Two ultrasonic sensors and a thin sound screen sit ahead of a quadcopter's front rotors. One structure must carry them and come off with hand tools. Coordinates in mm from the rotor centre at floor level, nose toward -y.

- Frame top z 62, with motor axes at (±56.6, -56.6). Each motor has four M2 holes on a 12 mm circle. The two at x ±6 hold screws with heads 3.8 across and 2 high, which stay in place; the two at y ±6 are free.
- Belly plate top z 35, with a 3.2 hole at (0, -47).
- Screen: 0.5 sheet, rear face y -107.5.
- Sensors at x ±50, z 62. Each has two bosses, 4.4 across, 8.5 above and below its axis, reaching 1.2 behind the sheet; 2.2 screws enter from the rear.
- Blades: 38.1 radius round the motor axes, z 34 to 45.
- Knock: 30 N rearward on either sensor.
- Output: five a year.

The supports lie at two heights and the load comes from the front, so I use an open truss. It is sintered in PA12, because bars crossing in three directions would need supports in most other prints.

A level stay, 4.5 x 3.5 mm, runs from each sensor straight to its motor pad. At 30 N it carries 1.9 MPa in compression, 5.7 MPa from the 1.75 mm offset and at most 17 MPa from its 6.6 mm slant to the side. As a 48 mm strut with pinned ends it buckles only at about 115 N.

A cross bar, a V brace and a double post tie the front together. A lower stay, growing from 3.5 to 6.5 mm square, runs to a foot on the belly plate. The front bars are 3.5 mm deep, which leaves 9 mm to the blades.

Open 4.4 mm holes clear the fixed motor screws, so the motors stay put when the truss comes off. Counterbores take each motor's two free screws. The sensor pads have 4.9 mm recesses for the bosses.

The part in CadQuery (millimetres):

```python
"""Truss. Carries shield and horns on the two front motor pads and the nose of the belly plate. Built in the robot's frame."""

import math
import cadquery as cq

DIAGONAL = 160
MOTOR_XY = DIAGONAL / 2 * math.cos(math.radians(45))
ROTORS = {  # side in x, side in y, hand (1: anticlockwise from above), angle of the first blade
    "front right": (-1, -1, 1, 50), "front left": (1, -1, -1, 5), "rear left": (1, 1, 1, 30), "rear right": (-1, 1, -1, 10)}
MOTOR_PCD = 12
FRAME_Z = 58
FRAME_T = 4
MOTOR_PAD_D = 21
CLIP_HOLE = 5
FRAME_TOP = FRAME_Z + FRAME_T
TAPPING_CLEAR = 2.4
STANDOFF_L = 23
BELLY_TOP = FRAME_Z - STANDOFF_L
TRUSS_FOOT = (0, -47)
SHEET_T = 0.5
SHIELD_Y = -108
HORN_SPACING = 100
HORN_Z = 62
HORN_D = 22
HORN_SCREW_R = 8.5
SPIGOT_HOLE = 4.9
SPIGOT_ROOM = 2
BAR, DECK_T, STAY_W, CROSS_W, CROSS_Y, APEX_Z, POST_GAP, HORN_PAD_T, TRUSS_FOOT_H = 3.5, 3.5, 4.5, 6, -54, 33, 1.5, 3, 10
TRUSS_Y, TRUSS_TOP = SHIELD_Y + SHEET_T, FRAME_TOP + DECK_T
MOTOR_SCREW_SINK, M2_HEAD_HOLE, STAY_ROOT = 1.7, 4.4, 6.5
SIDES = (-1, 1)
MOTOR_PLACES = [(sx * MOTOR_XY, sy * MOTOR_XY) for sx, sy, _, _ in ROTORS.values()]
MOTOR_HOLES = [(MOTOR_PCD / 2, 0), (0, MOTOR_PCD / 2), (-MOTOR_PCD / 2, 0), (0, -MOTOR_PCD / 2)]
CLAMP_HOLES, TRUSS_HOLES = MOTOR_HOLES[::2], MOTOR_HOLES[1::2]  # of a front motor: screws that bear on the frame, and those that hold the truss
HORN_SCREWS = [(0, s * HORN_SCREW_R) for s in SIDES]


def strut(plane, start, end, width, depth):
    """Round-ended bar from start to end, extruded from the plane."""
    dx, dy = end[0] - start[0], end[1] - start[1]
    return (
        cq.Workplane(plane)
        .moveTo((start[0] + end[0]) / 2, (start[1] + end[1]) / 2)
        .slot2D(math.hypot(dx, dy) + width, width, math.degrees(math.atan2(dy, dx)))
        .extrude(depth)
    )


def around(places, holes):
    """The hole pattern repeated at each place."""
    return [(x + dx, y + dy) for x, y in places for dx, dy in holes]


horn_x, bar_z, mid_y = HORN_SPACING / 2, TRUSS_TOP - BAR / 2, TRUSS_Y + BAR / 2
front = cq.Plane.named("XZ", origin=(0, TRUSS_Y, 0))
deck = cq.Plane.named("XY", origin=(0, 0, FRAME_TOP))
horns = [(s * horn_x, HORN_Z) for s in SIDES]
motors = MOTOR_PLACES[:2]
foot_top = BELLY_TOP + TRUSS_FOOT_H

# cross bar, V brace and double post
truss = cq.Workplane(front).moveTo(0, bar_z).rect(HORN_SPACING, BAR).extrude(-BAR)
for horn in horns:
    truss = truss.union(strut(front, (0, APEX_Z), horn, BAR, -BAR))
truss = truss.union(
    cq.Workplane(front)
    .pushPoints([(s * (POST_GAP + BAR) / 2, APEX_Z + 1) for s in SIDES])
    .rect(BAR, bar_z - APEX_Z - 1, centered=(True, False))
    .extrude(-BAR)
)

# horn pads with their screw lugs
truss = truss.union(cq.Workplane(front).pushPoints(horns).circle(HORN_D / 2 - 1).extrude(-HORN_PAD_T))
truss = truss.union(
    cq.Workplane(front)
    .pushPoints(horns)
    .slot2D(2 * HORN_SCREW_R + SPIGOT_HOLE + 3, SPIGOT_HOLE + 3, 90)
    .extrude(-HORN_PAD_T)
)

# stays, cross member and motor pads
truss = truss.union(cq.Workplane(deck).moveTo(0, CROSS_Y).rect(2 * MOTOR_XY, CROSS_W).extrude(DECK_T))
truss = truss.union(
    cq.Workplane(deck).moveTo(0, mid_y).rect(BAR, CROSS_Y - mid_y, centered=(True, False)).extrude(DECK_T)
)
for s in SIDES:
    truss = truss.union(
        strut(deck, (s * horn_x, TRUSS_Y + HORN_PAD_T), (s * MOTOR_XY, -MOTOR_XY), STAY_W, DECK_T)
    )
truss = truss.union(cq.Workplane(deck).pushPoints(motors).circle(MOTOR_PAD_D / 2).extrude(DECK_T))

# lower stay, thicker at its root
stay_z, root_z = APEX_Z + 0.5, foot_top - STAY_ROOT / 2 - 0.5
truss = truss.union(
    cq.Workplane("XZ", origin=(0, mid_y, stay_z))
    .rect(BAR, BAR)
    .workplane(offset=mid_y - TRUSS_FOOT[1])
    .center(0, root_z - stay_z)
    .rect(STAY_ROOT, STAY_ROOT)
    .loft()
)
truss = truss.union(cq.Workplane("XY", origin=(*TRUSS_FOOT, BELLY_TOP)).circle(4.5).extrude(TRUSS_FOOT_H))

truss = (
    truss.copyWorkplane(cq.Workplane("XY", origin=(*TRUSS_FOOT, foot_top)))
    .pushPoints([(0, 0)])
    .hole(3.4, TRUSS_FOOT_H)
)
truss = (
    truss.copyWorkplane(cq.Workplane("XY", origin=(0, 0, TRUSS_TOP)))
    .pushPoints(motors)
    .hole(CLIP_HOLE, DECK_T)
    .pushPoints(around(motors, CLAMP_HOLES))
    .hole(M2_HEAD_HOLE, DECK_T)
    .pushPoints(around(motors, TRUSS_HOLES))
    .cboreHole(2.4, M2_HEAD_HOLE, MOTOR_SCREW_SINK, DECK_T)
)
truss = (
    truss.copyWorkplane(cq.Workplane(front))
    .pushPoints(around(horns, HORN_SCREWS))
    .cboreHole(TAPPING_CLEAR, SPIGOT_HOLE, SPIGOT_ROOM - SHEET_T, HORN_PAD_T)
)

result = truss
```
